Belt idlers on our robot turn on ball bearings with a 10 mm bore, but the axle is only 8 mm. Please design the piece that fills the difference and keeps the bearings off the fork.

Measure outwards from the idler's middle. The idler is 26 mm wide. A bearing 8 mm wide sits flush in each side, from 5 to 13 mm. The inner ring is about 15 mm across at its face; the outer ring turns. The fork's cheeks stand at 14.6 mm on each side, and the idler slides in between them from the front. The axle is made 7.97 mm, so that it slides in; it stands still and clamps nothing.

Each bearing gets one such piece, pressed into its inner ring before the bearing goes into the idler. Both bearings must then reach their shoulders. Each carries up to 400 N. With two idlers a robot, we need 1600 a year.

The wall is only 1 mm, between an 8 mm bore and a 10 mm seat, so the bush is steel: C45, turned and blackened. Seat and bore are finished in one chucking, which keeps them concentric. The seat is 10.01 mm, a light press in the inner ring.

A flange 14 mm across and 1.5 thick covers the inner ring's face and stays off the turning outer ring. Two flanges make the idler 26 + 3 = 29 mm wide, in a fork of 29.2. The flange's outer edge has a 0.5 mm chamfer to find its way between the cheeks.

Behind the flange the seat is 12.5 mm long. At 13 mm the two bushes would meet in the idler's middle and could hold a bearing off its shoulder; this leaves 1 mm between them. On the axle the pressure is 400 / (8 x 14) = 3.6 MPa.

The model, in CadQuery:

```python
"""Idler bush."""

import cadquery as cq

SPACER_CHAMFER = 0.3
LEAD_IN = 0.5
IDLER_W = 26
AXLE_D = 8
BEARING = (10, 26, 8)  # 6000-2RS
IDLER_BUSH = (BEARING[0] + 0.01, IDLER_W / 2 - 0.5, 14, 1.5)  # m5 seat and its length, flange and its thickness; the two in an idler stay apart, so that both bearings reach their shoulders


def make_idler_bush():
    """z = 0 is the idler's side face, 13 mm from its middle, and z runs inwards. The flange lies under z = 0, and is chamfered to find the fork."""
    seat_d, length, flange, t = IDLER_BUSH
    return (
        cq.Workplane("XZ")
        .polyline([
            (AXLE_D / 2, -t),
            (flange / 2 - LEAD_IN, -t),
            (flange / 2, LEAD_IN - t),
            (flange / 2, 0),
            (seat_d / 2, 0),
            (seat_d / 2, length - SPACER_CHAMFER),
            (seat_d / 2 - SPACER_CHAMFER, length),
            (AXLE_D / 2, length),
        ])
        .close()
        .revolve(360, (0, 0, 0), (0, 1, 0))
    )


result = make_idler_bush()
```
